Design one bar of a scissor lattice that carries a conveyor bed. Two of them cross back to back and turn on 8 mm pins at both ends and at the exact middle. The end pins are 238 mm apart.

The load comes as bending in the plane of the lattice, up to 154 Nm at the middle pin. Mass matters, because a bed holds 324.

Room: when the bed is shut, the next parallel bar lies 30.7 mm away, centre line to centre line. On the side away from its partner, a wheel 49.2 mm in diameter turns about an end pin, with its flank 7.3 mm from this bar's back. The pivots run dry in damp docks. We need 486,000 a year; press tools are allowed above 20,000.

A flat strip 28 mm wide and 2 mm thick has only 255 mm³ at the middle hole and would see 604 N/mm². Making it thicker costs mass 324 times over. Turning up both edges puts the steel where the bending is.

The channel is 28 mm wide, which leaves 2.7 mm to the next bar when shut, and 10 mm high over the middle 50 mm. That gives about 548 mm³ and 280 N/mm², against 355 for S355.

Bending fades towards the ends, so the lips fall to 5 mm there. Where they leave the wheel's rim they are about 6.2 mm high, and pass the flank with about 1 mm to spare. The ends are round, at 14 mm radius. All three holes are 8.1 mm, for free turning. A progressive die makes one link a stroke, and zinc plate protects the dry pivots.

The model, in CadQuery:

```python
"""Link. Pressed channel, whose lips are highest at the centre hole, where it bends most. Top hole at the origin, length along x, back on z = 0."""

from math import sqrt
import cadquery as cq

LINK_L, LINK_W, LINK_H, LINK_T, LINK_BEND_R = 238, 28, 10, 2, 3
LIP_END, LIP_CREST = 2, 50  # the lips rise from 2 beyond the end holes, and keep their full height over 50
PIVOT_HOLE = 8.1
LIP_ROOT = LINK_BEND_R + LINK_T
WEB_W = LINK_W - 2 * LIP_ROOT
BEND_END = sqrt(LINK_W**2 - WEB_W**2) / 2  # beyond an end hole, where the bends run out into the round end

middle = LINK_L / 2
run_out = (
    cq.Workplane("YZ", origin=(-BEND_END, WEB_W / 2, LIP_ROOT))
    .moveTo(LINK_BEND_R / 2, 0)
    .lineTo(LINK_H, 0)
    .lineTo(LINK_H, -LINK_H)
    .lineTo(0, -LINK_H)
    .lineTo(0, -LINK_BEND_R / 2)
    .threePointArc((LINK_BEND_R / 2 * sqrt(0.5), -LINK_BEND_R / 2 * sqrt(0.5)), (LINK_BEND_R / 2, 0))
    .close()
    .twistExtrude(BEND_END - LIP_END, 90)
)
lips = (
    cq.Workplane("XZ")
    .polyline([(-BEND_END, 0), (middle, 0), (middle, LINK_H), (middle - LIP_CREST / 2, LINK_H), (-LIP_END, LIP_ROOT), (-BEND_END, LIP_ROOT)])
    .close()
    .extrude(LINK_W, both=True)
)
# round end
nose = (
    cq.Workplane()
    .moveTo(-BEND_END, WEB_W / 2)
    .threePointArc((-LINK_W / 2, 0), (-BEND_END, -WEB_W / 2))
    .close()
    .extrude(LINK_T)
)
link = (
    cq.Workplane(origin=(-BEND_END, 0, 0))
    .box(middle + BEND_END, LINK_W, 2 * LINK_H, centered=(False, True, False))
    .edges("|X")
    .fillet(LIP_ROOT)
    .faces("<X or >X")
    .shell(-LINK_T)
    .intersect(lips)
    .cut(run_out)
    .cut(run_out.mirror("XZ"))
    .union(nose)
    .mirror("YZ", (middle, 0, 0), union=True)
    .copyWorkplane(cq.Workplane(origin=(0, 0, LINK_T)))
    .pushPoints([(0, 0), (middle, 0), (LINK_L, 0)])
    .hole(PIVOT_HOLE)
)

result = link
```
